Glowing charcoal lies on this grate at about 600 °C, and now and then a 10 kg cast pot with three feet is set down on the embers. With 2 kg of fuel that makes 120 N. The grate stands loose on a flat annular step inside the fire housing, between 135 and 146 mm radius; the housing's wall rises at 147.5 mm. On the same step lies the flange of an ash pan, 0.8 mm thick and reaching 138.5 mm radius, or 140 mm when the pan sits to one side. The pan must turn freely beneath the grate. A gap runs round the pan at 131.5 to 133 mm radius, and fuel must be kept out of it. Air has to rise through the grate and ash fall through. The user lifts it out by hand when cold. 20,000 a year.

The grate must stand outside the pan's flange without touching it, so I give a flat disc a turned-down rim, 11 mm high, as its foot. Its outer radius is 145 mm and its inner 143 mm. Pushed against the housing's wall, the rim still stays 0.5 mm off the pan at its worst. The same rim stiffens the disc against sagging.

The material is 2 mm stainless 304, blanked, drawn and slotted. As a plain disc, 120 N spread evenly would give 3 × 3.3 × 120 / (8π × 2²) = 12 MPa. Slots and three pot feet raise that to an estimated 50 MPa, which a hot load test has to confirm.

Twelve slots lie in an inner ring and 24 in an outer one, all 8 mm wide, so ash drops and useful coals stay. A solid band 20 mm wide separates the rings. Outside 124 mm radius there are no slots, which keeps fuel off the pan's flange and its gap. A 20 mm hole opens the middle.

The part in CadQuery (millimetres):

```python
"""Charcoal grate. Its turned-down rim stiffens it, and keeps fuel and ash off the pan's flange."""

import cadquery as cq

COAL_R, COAL_T, COAL_H, COAL_BEND, COAL_EYE_D = 145, 2, 11, 4, 20
COAL_SLOTS = ((12, 8, 26, 60), (24, 8, 80, 124))  # count, width, from and to which radius

# centre of the rim's bend
bend_r = COAL_R - COAL_T - COAL_BEND
bend_z = COAL_H - COAL_T - COAL_BEND

grate = (
    cq.Workplane("XZ")
    .moveTo(0, COAL_H - COAL_T)
    .lineTo(bend_r, COAL_H - COAL_T)
    .tangentArcPoint((COAL_R - COAL_T, bend_z), relative=False)
    .lineTo(COAL_R - COAL_T, 0)
    .lineTo(COAL_R, 0)
    .lineTo(COAL_R, bend_z)
    .tangentArcPoint((bend_r, COAL_H), relative=False)
    .lineTo(0, COAL_H)
    .close()
    .revolve(360, (0, 0), (0, 1))
)

grate = grate.cut(cq.Workplane("XY").circle(COAL_EYE_D / 2).extrude(COAL_H))
for count, width, inner, outer in COAL_SLOTS:
    slots = (
        cq.Workplane("XY")
        .polarArray((inner + outer) / 2, 0, 360, count)
        .slot2D(outer - inner, width)
        .extrude(COAL_H)
    )
    grate = grate.cut(slots)

result = grate
```
